We need the piece that joins a rear caster to the frame of a wall-hung machine, 400 a year. The machine rolls only when tipped 8° forward, and the caster's stem must then be upright.

Take the point where the stem enters as datum; y points back to the frame, z up. The frame's vertical face is at y = 20, with two M6 threads on the stem's centreline at z = 46 and 62. The stem is M10, leans 8° with its top towards the frame, and screws in 31 mm; a lock nut follows it. Sideways there is room from 21 mm on the inner side to 11 mm on the outer.

One caster may carry 400 N along its stem, with the wheel trailing 14 mm off the axis in any direction. Floors are clean and dry; the part is wiped with alcohol.

The lean belongs in this block, because then the frame keeps a plain vertical face and square threads. I mill it from 6061 aluminium, 20 mm wide and 30 mm deep, and powder coat it.

The M10 thread runs in 33 mm along the leaning axis. Its core hole ends about 6 mm below the lower M6 hole, so the frame screws can pass straight through on the same centreline and the block stays narrow enough for the 11 mm side.

A 17 mm boss surrounds the stem's entry and ends square to it, which gives the lock nut a flat seat. The underside is also cut square to the stem.

With the wheel trailing away from the frame, the block tips about its upper rear edge. The 400 N acts about 24 mm from that edge: 9.6 N m. The lower screw, 24 mm under the edge, pulls with about 400 N at most, little for an M6.

The model, in build123d:

```python
"""Caster block. z is the stem's axis. The stem leans, so that it stands upright when the machine is tipped forward to be rolled."""

from math import acos, radians, sin, tan
from build123d import *

PITCH = {2.5: 0.45, 3: 0.5, 4: 0.7, 5: 0.8, 6: 1, 8: 1.25, 10: 1.5}
CLEARANCE = {2.5: 2.9, 3: 3.4, 4: 4.5, 5: 5.5, 6: 6.6, 8: 9}
CAP_HEAD = {2.5: 4.5, 3: 5.5, 4: 7, 5: 8.5, 6: 10}


def both(v, about=0):
    return about - v, about + v


def leaning(corners, angle):
    """An outline turned about its origin."""
    return [(*tuple(Vector(u, v).rotate(Axis.Z, angle))[:2], *r) for u, v, *r in corners]


POST_D = 35
REAR_CASTER_Y = -55
REAR_CASTER_Z = 79
REAR_CASTER_TILT = 8
STEM_IN = 31
CASTER_BLOCK_D = 30
CASTER_BOLTS_Z = (125, 141)
CUT = Mode.SUBTRACT
FROM_FOOT = (Align.CENTER, Align.CENTER, Align.MIN)
WAY = {"+x": (1, 0, 0), "-x": (-1, 0, 0), "+y": (0, 1, 0), "-y": (0, -1, 0), "+z": (0, 0, 1), "-z": (0, 0, -1)}
ORIGIN = [(0, 0, 0)]


def on_x(x, points):
    return [(x, u, v) for u, v in points]


def seat(point, way="+z", x=None):
    """A place whose z points along way."""
    z = Vector(WAY.get(way, way))
    return Plane(point, WAY.get(x, x) or ((0, 1, 0) if abs(z.X) > 0.01 else (1, 0, 0)), z).location


def seats(points, way="+z", x=None):
    return [seat(p, way, x) for p in points]


def outline(corners):
    """A face through the corners (u, v) or (u, v, radius)."""
    points, edges, ends = [Vector(*c[:2]) for c in corners], [], []
    for k, (p, corner) in enumerate(zip(points, corners)):
        radius = corner[2] if len(corner) > 2 else 0
        if not radius:
            ends.append((p, p))
            continue
        back, on = (points[k - 1] - p).normalized(), (points[(k + 1) % len(points)] - p).normalized()
        half = acos(back.dot(on)) / 2
        ends.append((p + back * (radius / tan(half)), p + on * (radius / tan(half))))
        edges.append(Edge.make_three_point_arc(ends[-1][0], p + (back + on).normalized() * (radius / sin(half) - radius), ends[-1][1]))
    edges += [Edge.make_line(a[1], b[0]) for a, b in zip(ends, ends[1:] + ends[:1]) if (a[1] - b[0]).length > 1e-6]
    return Face(Wire(edges))


def slab(corners, axis, start, end, mode=Mode.ADD):
    """Extrudes an outline along an axis. Its corners are (y, z) for x, (x, z) for y and (x, y) for z."""
    plane = {"x": Plane.YZ.offset(start), "y": Plane.XZ.offset(-start), "z": Plane.XY.offset(start)}[axis]
    extrude(plane * outline(corners), end - start, dir=WAY["+" + axis], mode=mode)


def rod(d, points, way, length, mode=Mode.ADD):
    with Locations(*[Plane(p, z_dir=WAY.get(way, way)) for p in points]):
        Cylinder(d / 2, length, align=FROM_FOOT, mode=mode)


def drill(d, points, way, depth):
    rod(d, points, way, depth, CUT)


def clear(m, points, way, depth, bore=0, sunk=False):
    """Clearance holes for M screws: plain, counterbored so deep, or countersunk."""
    drill(CLEARANCE[m], points, way, depth)
    if bore:
        drill(CAP_HEAD[m] + 1, points, way, bore)
    if sunk:
        with Locations(*seats(points, way)):
            Cone(1.12 * m, m / 2, 0.62 * m, align=FROM_FOOT, mode=CUT)


def tap(m, points, way, depth):
    """Blind M threads; the core hole goes two pitches deeper."""
    drill(m - PITCH[m], points, way, depth + 2 * PITCH[m])
    drill(m, points, way, depth)


width, under, top, boss_d, boss_h = 20, 10, 70, 17, 15
back = -POST_D - REAR_CASTER_Y
front = back - CASTER_BLOCK_D
side = [(y, under - y * tan(radians(REAR_CASTER_TILT))) for y in (front, back)] + [(back, top), (front, top)]
with BuildPart() as p:
    slab(leaning(side, REAR_CASTER_TILT), "x", *both(width / 2))
    rod(boss_d, ORIGIN, "+z", boss_h)
    tap(10, ORIGIN, "+z", depth=STEM_IN + 2)
    clear(6, on_x(0, leaning([(back, z - REAR_CASTER_Z) for z in CASTER_BOLTS_Z], REAR_CASTER_TILT)), *on_x(0, leaning([(-1, 0)], REAR_CASTER_TILT)), CASTER_BLOCK_D)

result = p.part
```
